Between two equal gears in a robot's wrist there is a gap to bridge, and this gear does it, turning freely on a fixed pin.

Heights are from the face of the flange that holds the pin. A ball bearing, 12 × 28 × 8, sits on the pin from 8 to 16 mm. The two neighbours have module 1.25, 28 teeth and 20° pressure angle. Their teeth lie from 6 to 16 mm, and their axes are 42.5 mm from the pin on opposite sides. Screw heads stand 5 mm high on the flange, about 23 mm from the pin.

Each neighbour presses on the teeth with 314 N at peak, and the two forces add up on the bearing. The direction reverses constantly, at up to 1,800 rpm, in grease. Annual quantity is 1,000.

The centre distance asks for 40 teeth, 52.5 mm over the tips. The gear therefore runs over the screw heads, with 1 mm to spare under its 10 mm wide teeth.

The bearing goes inside the gear. Its middle is then only 1 mm from that of the teeth, so the 628 N from the two meshes hardly tilt it, and a single bearing is enough. A 2 mm lip with a 24 mm hole stops the outer ring on the flange side. The seat is ground to 27.99 mm for a light press, because this ring turns under its load.

Nearly 9.5 mm of metal remains between bearing and tooth roots. Each tooth is bent both ways in every turn, though only by about 65 MPa. I use 16MnCr5: turned, hobbed and case-hardened for wear, with the seat ground afterwards. There is no keyway, as no torque reaches the pin.

CAD program (FreeCAD, mm):

```python
"""Relay gear. z points away from the flange that holds the pin, whose face lies at z = 60."""

import math

import FreeCAD as App
import Part
from FreeCAD import Vector

BEARING_FIT = 0.01  # a bearing ring that turns under its load is pressed or bonded; a standing outer ring slides
BACKLASH = 0.04  # of a mesh, in modules; each gear gives half
BEARINGS = {"6001": (12, 28, 8)}
SEATS = {size: d - BEARING_FIT for size, (_, d, _) in BEARINGS.items()}
SPUR_MODULE = 1.25
RELAY_TEETH = 40
SPUR_FACE = 10
SPUR_Y = 66


def polar(radius, angle):
    return radius * math.cos(math.radians(angle)), radius * math.sin(math.radians(angle))


def flank(module, teeth):
    """(radius, half angle of the tooth) from root to tip of a 20 degree involute."""
    pitch = module * teeth / 2
    base = pitch * math.cos(math.radians(20))

    def roll(r):
        a = math.acos(min(base / r, 1))
        return math.tan(a) - a

    half = (math.pi - BACKLASH) * module / (4 * pitch) + roll(pitch)
    radii = [pitch + module * h for h in (-1.25, -0.65, -0.2, 0.4, 1)]
    return [(r, half - roll(r)) for r in radii]


def gear_line(module, teeth):
    side, edges = flank(module, teeth), []
    for k in range(teeth):
        a = 360 / teeth * k
        up, down = ([Vector(*polar(r, a + s * math.degrees(h)), 0) for r, h in side] for s in (-1, 1))
        following = Vector(*polar(side[0][0], a + 360 / teeth - math.degrees(side[0][1])), 0)
        edges += [
            Part.LineSegment(up[0], up[1]).toShape(),
            Part.Arc(up[1], up[3], up[4]).toShape(),
            Part.LineSegment(up[4], down[4]).toShape(),
            Part.Arc(down[4], down[3], down[1]).toShape(),
            Part.LineSegment(down[1], down[0]).toShape(),
            Part.LineSegment(down[0], following).toShape(),
        ]
    return Part.Wire(edges)


SPUR_TOP = SPUR_Y + SPUR_FACE
RELAY_Y = SPUR_TOP - BEARINGS["6001"][2]

gear = Part.Face(gear_line(SPUR_MODULE, RELAY_TEETH)).extrude(Vector(0, 0, SPUR_FACE))
gear.translate(Vector(0, 0, SPUR_Y))

# bearing seat with its lead-in, then the bore below it
r = SEATS["6001"] / 2
seat = Part.makeCylinder(r, SPUR_TOP - RELAY_Y, Vector(0, 0, RELAY_Y))
lead = Part.makeCone(r, r + 0.3, 0.3, Vector(0, 0, SPUR_TOP - 0.3))
bore = Part.makeCylinder(12, SPUR_FACE, Vector(0, 0, SPUR_Y))

result = gear.cut(seat).cut(lead).cut(bore)
Part.show(result)
```
